Motor leads have to pass a brake on their way to the rear; this part guides and protects them, 3,000 times a year. Take the winding board's rear face as datum, heights from the shaft axis. The board, 1.6 mm thick, has 2.2 mm holes at ±14.5 mm, height 34 mm, and is covered by 4.9 mm of epoxy. From 6.25 to 31.4 mm back the leads cross a brake notch 25.2 mm wide with its floor at height 33 mm. From 31.4 to 35.4 mm they cross a casting's window with an outer radius of 41.9 mm; brake and casting slide on over the part from behind. Three 2.2 mm phase leads and two 1.2 mm sensor leads end in sockets 12.4 × 4.8 and 6 × 4 mm, both 10 mm long, with lugs 2.9 × 3.9 mm underneath. Plugs are pushed in by hand from the rear.

I make it an open channel, so the leads are laid in from above, and mould it in flame-retardant PA6-GF30, since it touches 230 V wiring.

The channel is 24 mm wide, 0.6 mm clear of the notch at each side, and its floor lies 0.4 mm above the notch's. The walls end at height 39.8 mm, which puts their corners at a radius of 41.5 mm, just inside the window. A rib makes two lanes, 13.4 mm for power and 7 mm for the sensor, each wide enough for its socket. Floor and walls are 1.2 mm thick, the walls with 1 degree of draft.

Two flat pegs, 1.7 by 1.2 mm, fit the board's round holes. Ears 3 mm long widen the foot to 33 mm and are buried in the epoxy, which anchors the part. At the free end the floor has two 3 by 4 mm openings for the sockets' lugs, which take the push of plugging. The walls' ends are chamfered by 1.5 mm to lead the casting on.

The part in CadQuery (millimetres):

```python
"""Lead guard."""

import cadquery as cq

DRAFT_LONG = 1
MOULD_R = 0.4
STACK_L = 56
Z_STACK = -41
CAP_OUTER_H = 9
BOARD_T = 1.6
GUARD_HALF, GUARD_FLOOR, GUARD_TOP, GUARD_T, GUARD_RIB, GUARD_NOSE, Z_GUARD_END = 12, 33.4, 39.8, 1.2, 3.2, 1.5, -143.5
GUARD_EAR = (16.5, 3)
GUARD_PEG_X = 14.5
GUARD_PEG_W = 1.7
Z_STACK_END = Z_STACK - STACK_L
Z_BOARD = Z_STACK_END - CAP_OUTER_H - BOARD_T
JACK_L = 10
JACK_LUG = (3, 4)


def both_sides(half):
    return [*half, *[(-x, y) for x, y in reversed(half)]]


GUARD_LANES = [(GUARD_T - GUARD_HALF, GUARD_RIB - GUARD_T / 2), (GUARD_RIB + GUARD_T / 2, GUARD_HALF - GUARD_T)]  # power, then signal
POWER_LANE, SIGNAL_LANE = (sum(lane) / 2 for lane in GUARD_LANES)
GUARD_L = Z_BOARD - Z_GUARD_END


def make_lead_guard():
    """A channel that carries the leads past the brake and ends in their sockets, with a rib between power and signal.

    Two pegs set it on the board and two ears key it in the potting; its other end stands free, and the brake's notch and the casting's window only limit its movement. z = 0 lies on the board.
    """
    floor, peg = cq.Plane((0, GUARD_FLOOR, 0), (-1, 0, 0), (0, 1, 0)), GUARD_PEG_W / 2
    half = [(GUARD_HALF, -GUARD_L), (GUARD_HALF, -GUARD_EAR[1]), (GUARD_EAR[0], -GUARD_EAR[1]), (GUARD_EAR[0], 0), (GUARD_PEG_X + peg, 0), (GUARD_PEG_X + peg, BOARD_T - MOULD_R),
            (GUARD_PEG_X + peg - MOULD_R, BOARD_T), (GUARD_PEG_X - peg + MOULD_R, BOARD_T), (GUARD_PEG_X - peg, BOARD_T - MOULD_R), (GUARD_PEG_X - peg, 0)]
    ribs = (
        cq.Workplane(floor)
        .workplane(offset=GUARD_T)
        .pushPoints([(-x, -GUARD_L / 2) for x in (GUARD_T / 2 - GUARD_HALF, GUARD_RIB, GUARD_HALF - GUARD_T / 2)])
        .rect(GUARD_T, GUARD_L)
        .extrude(GUARD_TOP - GUARD_FLOOR - GUARD_T, taper=DRAFT_LONG)
    )
    return (
        cq.Workplane(floor)
        .polyline(both_sides(half))
        .close()
        .pushPoints([(-x, JACK_L / 2 - GUARD_L) for x in (POWER_LANE, SIGNAL_LANE)])
        .rect(*JACK_LUG)
        .extrude(GUARD_T)
        .union(ribs)
        .faces(">Y")
        .edges("<Z")
        .chamfer(GUARD_NOSE)
    )


result = make_lead_guard()
```
